Cabinets and lamp towers of up to 50 kg are bolted onto a hospital robot. Two crosswise members under its deck take their screws. For one of them, measured from the robot's centreline:

- two of the module's M8 screws come down at ±200, each pressing with about 125 N; their thread should be a full diameter long and replaceable if stripped;
- lengthwise rails, with their inner faces at ±207, hold its ends by M8 bolts that project 19.5 mm;
- two posts, 30 mm square, stand under it at ±80 with M8 threads 24 deep in their heads;
- a flat deck lies on top, 30 mm above the posts' heads, so nothing may project;
- cable clips hang from the underside at places still open.

I keep the module's thread out of the aluminium. A grooved 30 x 30 profile takes heavy steel M8 nuts, slid into its top groove from the ends before the rails close them. A stripped nut is replaced, not the bar. The screws at ±200 are only 7 mm from the rails, so each 125 N goes almost straight into a support and hardly bends the bar.

The length is 414 mm, rail to rail. Both ends are tapped M8, 24 deep, in the profile's core, for the rails' bolts.

At ±80 an M8 x 40 bolt goes down into each post. Its head sits in a 14 mm counterbore, 9.5 deep, 1.5 mm below the surface, so the deck lies flat. The underside's groove takes the cable clips wherever they end up. Sawing, tapping and two drilled holes are all the work.

The part in CadQuery (millimetres):

```python
"""Deck bearer. It is drawn along z, with the robot's centreline at z = 0; its top, under the deck, faces +x."""

import cadquery as cq

BAR, BAR_R, BAR_BORE, BAR_VOID_D, BAR_VOID_AT = 30, 2, 6.8, 4.2, 11.6
SLOT_W, SLOT_LIP, SLOT_ROOM, SLOT_STRAIGHT, SLOT_DEPTH, SLOT_FLOOR = 8.2, 2.1, 16.5, 5.1, 9, 8.7
BOLT_SINK_D, BOLT_SINK, BAR_TAP = 14, 9.5, 24
RAIL_X = 80
UPPER_X = 222
BEARER_L = 2 * UPPER_X - BAR
CLEAR = {3: 3.4, 4: 4.5, 5: 5.5, 6: 6.6, 8: 9}  # clearance holes


def symmetric(half):
    """A closed outline from its right half."""
    return [*half, *[(-x, y) for x, y in reversed(half)]]


h = BAR / 2
slot = (
    cq.Workplane("XY")
    .polyline(symmetric([
        (SLOT_FLOOR / 2, h - SLOT_DEPTH),
        (SLOT_ROOM / 2, h - SLOT_STRAIGHT),
        (SLOT_ROOM / 2, h - SLOT_LIP),
        (SLOT_W / 2, h - SLOT_LIP),
        (SLOT_W / 2, h + 1),
    ]))
    .close()
    .extrude(BEARER_L / 2, both=True)
)

bar = cq.Workplane("XY").box(BAR, BAR, BEARER_L).edges("|Z").fillet(BAR_R)
for i in range(4):
    bar = bar.cut(slot.rotate((0, 0, 0), (0, 0, 1), 90 * i))

bar = (
    bar.faces(">Z").workplane(origin=(0, 0, 0)).hole(BAR_BORE)
    .faces(">Z").workplane(origin=(0, 0, 0))
    .rarray(2 * BAR_VOID_AT, 2 * BAR_VOID_AT, 2, 2).hole(BAR_VOID_D)
)

# tapped M8 at both ends
for end in (">Z", "<Z"):
    bar = bar.faces(end).workplane(origin=(0, 0, 0)).hole(8, BAR_TAP)

# counterbored bolt holes
result = (
    bar.copyWorkplane(cq.Workplane("YZ", origin=(BAR / 2, 0, 0)))
    .pushPoints([(0, RAIL_X), (0, -RAIL_X)])
    .cboreHole(CLEAR[8], BOLT_SINK_D, BOLT_SINK)
)
```
